- Touches the floor for a switch lever on a small robot, sliding on it all the time.
- Lever: spring steel, 3.4 mm wide and 0.3 mm thick, pointing down. A 1.2 mm hole lies 1.4 mm above its tip.
- The floor contact lies 5.7 mm below the lever's tip.
- The lever tilts up to 10 degrees in the direction of its thickness, and stands up to 14 degrees off upright in the other direction.
- The contact must work alike at every tilt.
- Load: up to 0.4 N. Friction should be low, around 0.35 or less.
- Fixed by the buyer with glue; at most 7 mm across.
- 1,000 a year.

The lever tilts two ways, so the contact is a ball, 6 mm across: its lowest point stays the same distance under its centre at any tilt. PA6 slides easily on a table and takes the wear.

A neck rises to 5.5 mm above the ball's centre, tapering by 8 degrees to about 4.5 mm at the top, which is wider than the 3.4 mm lever. A slit 0.4 mm wide and 2.8 mm deep takes the lever with 0.1 mm to spare for glue. The lever's tip stands on the slit's floor, so the load passes straight into the nylon and not through the bond. The lever's hole falls halfway down the slit, where glue fills it and keys the joint.

The part is turned from rod, and the slit is milled after.

CAD program (OpenSCAD, mm):

```openscad
// Foot. A ball of slippery, translucent nylon, whose slit neck along z takes the lever's tip.
// The origin is the ball's centre, 2.7 below the lever's tip; z points up.

$fn = 96;

FOOT_D = 6;
NECK_H = 5.5;
NECK_TAPER = 8;
SLIT_W = 0.4;
SLIT_DEPTH = 2.8;  // the lever's tip stands on the floor of the slit
eps = 0.01;

function polar(length, degrees) = length * [cos(degrees), sin(degrees)];

blend = polar(FOOT_D / 2, NECK_TAPER);

difference() {
    rotate_extrude()
        polygon(concat(
            [for (a = [-90:2:NECK_TAPER - 2]) polar(FOOT_D / 2, a)],
            [
                blend,
                [blend.x - (NECK_H - blend.y) * tan(NECK_TAPER), NECK_H],
                [0, NECK_H]
            ]
        ));
    translate([-SLIT_W / 2, -FOOT_D / 2, NECK_H - SLIT_DEPTH])
        cube([SLIT_W, FOOT_D, SLIT_DEPTH + eps]);
}
```
